Design the body of a small stopcock that controls one sample on a vacuum manifold. Heights are from the manifold's lid.

- **Below:** a female Luer, 4.29 mm mouth at 8 mm. The body wedges 6 mm in and pulls off for rinsing. A flange round it is 2.5 mm high.
- **Above:** cartridges with male Luer slip tips, pushed in with 25 N.
- **Across:** an HDPE plug, oiled. Behind its handle it tapers from 8.1 to 7.78 mm over 8.5 mm (±0.042 mm), then has a 6.4 mm neck and, from 12.2 mm, a 7.4 mm bead. Its 2 mm cross hole is 5.5 mm back. Two 45° lugs, 1.8 mm long, lie behind the handle, which is 27 mm across and in line with the cross hole. Seen from the handle, each lug runs anticlockwise from that line.

The plug must turn 90° between stops at 20 to 150 N mm and stay put. The next handle comes within 9 mm of the port's axis.

Passages: 1 mm or more. Vacuum: 66 kPa. Water, alcohols, acetonitrile; 5 to 40 °C. 12,000 a year.

Sealing and holding the setting both depend on the plug's fit. The seat tapers from 8.0 to 7.6 mm, nominally 0.1 mm tight. I estimate 100 N mm when new, still to be tested. With ±0.042 mm on each part, the fit runs from 0.016 to 0.184 mm, so in unsorted pairs torque can miss the target at both extremes: if it follows the fit, it runs from 16 to 184 N mm. The seat's core is therefore cut 0.1 mm large, then lapped down until its fit with the moulded plugs averages 0.1 mm; the model gives the nominal taper. Moulded PP and HDPE can't be relied on to hold closer limits, so seats and plugs are also gauged, each split at its nominal size, and paired small with small and large with large. I ask the plug's designer for the same split. The fit is then 0.058 to 0.142 mm, and the estimate 58 to 142 N mm, within the target.

Medical PP suits the solvents, and the volume pays for a mould. The seat's core draws out towards the handle; two slides form the Luers.

The plug's axis is 15 mm above the male tip, or 17 mm above the lid. The handle, 13.5 mm in radius, then clears the flange by 1 mm. The cartridge mouth is 17 mm higher, above the handle's reach.

The 11.5 mm barrel, with its draft, leaves 1.65 to 1.85 mm of wall. It is 12 mm long, ending in a 6.8 mm lip that the bead snaps past. Two 135° notches give the 45° lugs their 90°.

The passage is 2.1 mm at its narrowest. Two small lock lugs stand at the upper mouth.

The model, in FreeCAD:

```python
"""Stopcock body. Female Luer with lock lugs above the barrel, male Luer below.

The origin is where the plug's axis crosses the port's, 17 mm above the lid. Z points up, and X towards the handle.
"""

import math

import FreeCAD as App
import Part
from FreeCAD import Vector

LUER_TIP, LUER_MOUTH, LUER_TAPER, LUER_L = 3.96, 4.29, 0.06, 8.5
HUB_D, LUG_SPAN, LUG_W, LUG_T = 6.4, 7.78, 3.2, 1.1
BORE = 2  # sample passage
COCK_UP, COCK_DOWN = 17, 15
BARREL_D, BARREL_BACK, BARREL_FRONT = 11.5, -6.5, 5.5
SEAT_BIG, SEAT_SMALL, SEAT_END = 8, 7.6, -5  # nominal; core lapped to suit the moulded plugs, seats gauged and paired with them
LIP_D = 6.8
PLUG_PLAY = 0.2
STOPS, STOP_ANGLE, STOP_H, COCK_TURN = (0, 180), 45, 1.8, 90  # two lugs run in two notches
LUER_ROOT, LUER_FLOOR = LUER_TIP + LUER_TAPER * LUER_L, LUER_MOUTH - LUER_TAPER * LUER_L

ORIGIN, X, Z = Vector(0, 0, 0), Vector(1, 0, 0), Vector(0, 0, 1)


def section(points, radial=X, axis=Z):
    """Half section of a round piece from (diameter, height) pairs."""
    corners = [radial * (d / 2) + axis * h for d, h in points]
    return Part.Face(Part.makePolygon(corners + corners[:1]))


def sector(inner_d, outer_d, start, angle, x):
    """Part of a ring, square to the X axis."""
    def arc(d, angles):
        return Part.Arc(*[Vector(x, d / 2 * math.cos(math.radians(a)), d / 2 * math.sin(math.radians(a)))
                          for a in angles]).toShape()

    angles = [start, start + angle / 2, start + angle]
    inner = arc(inner_d, angles)
    outer = arc(outer_d, angles[::-1])
    return Part.Face(Part.Wire([
        inner,
        Part.makeLine(inner.Vertexes[-1].Point, outer.Vertexes[0].Point),
        outer,
        Part.makeLine(outer.Vertexes[-1].Point, inner.Vertexes[0].Point),
    ]))


def plug_seat():
    """Section of the barrel's tapered bore and retaining lip."""
    return section([(0, BARREL_BACK), (LIP_D, BARREL_BACK), (LIP_D, SEAT_END - 0.7), (SEAT_SMALL, SEAT_END),
                    (SEAT_BIG, BARREL_FRONT), (0, BARREL_FRONT)], Z, X)


root, floor = LUER_L - COCK_DOWN, COCK_UP - LUER_L

lugs = Part.makeCylinder(LUG_SPAN / 2, LUG_T, Vector(0, 0, COCK_UP - LUG_T)).common(
    Part.makeBox(LUG_W, LUG_SPAN + 1, LUG_T, Vector(-LUG_W / 2, -(LUG_SPAN + 1) / 2, COCK_UP - LUG_T)))
hub = section([(0, -COCK_DOWN), (LUER_TIP, -COCK_DOWN), (LUER_ROOT, root), (HUB_D, root),
               (HUB_D, COCK_UP), (0, COCK_UP)]).revolve(ORIGIN, Z, 360)
barrel = []
for end in BARREL_BACK, BARREL_FRONT:
    end_r = BARREL_D / 2 - abs(end) * math.tan(math.radians(1))
    barrel.append(Part.makeCone(BARREL_D / 2, end_r, abs(end), ORIGIN, X * end))
body = hub.multiFuse([lugs] + barrel).removeSplitter()

body = body.cut(plug_seat().revolve(ORIGIN, X, 360))
body = body.cut(section([(0, -COCK_DOWN), (BORE + 0.3, -COCK_DOWN), (BORE, 0), (BORE + 0.3, floor - 0.5),
                         (LUER_FLOOR, floor), (LUER_MOUTH, COCK_UP), (0, COCK_UP)]).revolve(ORIGIN, Z, 360))
for start in STOPS:
    notch = sector(LIP_D, BARREL_D + 1, start, STOP_ANGLE + COCK_TURN, BARREL_FRONT)
    body = body.cut(notch.extrude(Vector(-(STOP_H + PLUG_PLAY), 0, 0)))

result = body.removeSplitter()
Part.show(result)
```
